In a robot's lift, the rear pair of levers has to follow the front pair exactly. A rod on each side joins them, between 16 mm pins 280 mm apart. Each pin runs in a flanged bush of 18 mm outside diameter with an 11 mm barrel and a 1 mm flange; between the pin's collar and its clip there are 12.8 mm for rod and flange. At the lowest position the lift plate's underside is 18.5 mm above the pins' centres. A rod pulls with up to 2.2 kN, or 4.5 kN if it carries both sides, and a load far forward can reverse the force to 1.1 kN of push. The yearly number is 400.

This is a pull rod in a low space, so I make it a flat bar with two eyes, laser-cut from S355. It is faced to 11 mm, the length of the bush's barrel. With the 1 mm flange that leaves 0.8 mm of end play on the pin.

The eyes have a radius of 15 mm and pass 3.5 mm under the lift plate. Round the 18 mm bore that leaves 6 mm on each side: 2 × 6 × 11 = 132 mm², and 34 MPa at 4.5 kN. The shank is 20 mm wide and runs into the eyes through 15 mm radii. Pushing is harmless too. Over 280 mm this section would buckle only near 59 kN. Both mouths of each bore have a 1 mm chamfer, which leads the bush in and clears the root of its flange.

The part in CadQuery (millimetres):

```python
"""Tie rod."""

import cadquery as cq

SHAFT_X = (-185, 95)
EYE_R = 15
LINK_T = 11
LINK_W = 20
BUSH_D = 18
BUSH_LEAD_IN = 1

length = SHAFT_X[1] - SHAFT_X[0]

eyes = [(0, 0), (length, 0)]
link = cq.Workplane("XY").box(length, LINK_W, LINK_T, centered=(False, True, False))

result = (
    cq.Workplane("XY")
    .pushPoints(eyes)
    .circle(EYE_R)
    .extrude(LINK_T)
    .union(link)
    .edges("|Z")
    .filter(lambda e: abs(abs(e.Center().y) - LINK_W / 2) < 0.01)
    .fillet(15)
    .faces(">Z")
    .workplane(origin=(0, 0, 0))
    .pushPoints(eyes)
    .hole(BUSH_D)
    .edges("%CIRCLE")
    .edges(cq.selectors.RadiusNthSelector(0))
    .chamfer(BUSH_LEAD_IN)  # they clear the root of the bush's flange
)
```
